- Carries a left and a right wheel arm of a delivery robot; both swing on its ends.
- Datum: mid-length.
- It's fixed in a steel tube, bored 25 mm H7, that ends at ±105.3 mm. It must be possible to renew it without cutting the tube.
- Each arm has dry-running, PTFE-lined bushes of 25 mm bore and is 43 mm wide over their flanges. It sits directly outside the tube and needs a few tenths of end play.
- A washer held by an M10 x 20 screw keeps each arm on.
- Arms swing 5 degrees down and 6.5 up, millions of times, with water and grit about.
- Worst load: 1.05 kN upward at a wheel whose middle is at 238 mm. A damper on each arm, at 127 mm, relieves the shaft of a part.
- Quantity: 600 a year.

Bending at the tube's mouth decides the strength: at most 1,050 x (238 - 105.3) = 139 N m. On a 25 mm bar that's 91 MPa, which C45 carries easily, so the bushes' own bore can be the shaft's size in the tube too.

Dry bushes want a hard, smooth, rustproof partner. The shaft is turned, ground and hard-chromed by 0.02 mm, which brings its lands to 24.97 mm. They run in the bushes, and the same lands sit in the tube, where the small gap suits retaining compound; warmed, that lets go and the shaft slides out.

Between the lands the shaft is relieved to 24.5 mm over 120 mm. Only 43 mm at each end of the tube then fits closely, which eases insertion.

It's 297.4 mm long. That leaves 43.4 mm between tube and washer for an arm of 43. Each end has an M10 thread 20 mm deep.

CAD program (CadQuery, mm):

```python
"""Pivot shaft. Ground and chromed. Its two lands are set in the tube with retaining compound; warmed, it comes out for a new one."""

import cadquery as cq

PITCH = {3: 0.5, 4: 0.7, 5: 0.8, 6: 1, 8: 1.25, 10: 1.5, 12: 1.75, 16: 1, 22: 1.5}
ARM_T = 40
ARM_Y = 127
PIVOT_D = 25
BUSH_FLANGE = 1.5
PIVOT_TAP = 20
PIVOT_END = ARM_Y + ARM_T / 2 + BUSH_FLANGE + 0.2
PIVOT_PLAY, PIVOT_WAIST = 0.07, (24.5, 60)  # the chrome takes 0.04 of the play; waist: size, half length


def both_ends(half):
    return [(d, -z) for d, z in reversed(half)] + half


def blind_thread(body, d, depth, end):
    """A tapped hole that runs down from the plane, with its deeper core hole."""
    return body.faces(end).workplane().cboreHole(round(d - PITCH[d], 1), d, depth, depth + 4)


outside = both_ends([PIVOT_WAIST, (PIVOT_D - PIVOT_PLAY, PIVOT_WAIST[1] + 2), (PIVOT_D - PIVOT_PLAY, PIVOT_END)])

shaft = (
    cq.Workplane("XZ")
    .polyline([(0, -PIVOT_END), *[(d / 2, z) for d, z in outside], (0, PIVOT_END)])
    .close()
    .revolve(360, (0, 0, 0), (0, 1, 0))
    .faces("<Z or >Z")
    .edges()
    .chamfer(1)
)
for end in ("<Z", ">Z"):
    shaft = blind_thread(shaft, 10, PIVOT_TAP, end)

result = shaft
```
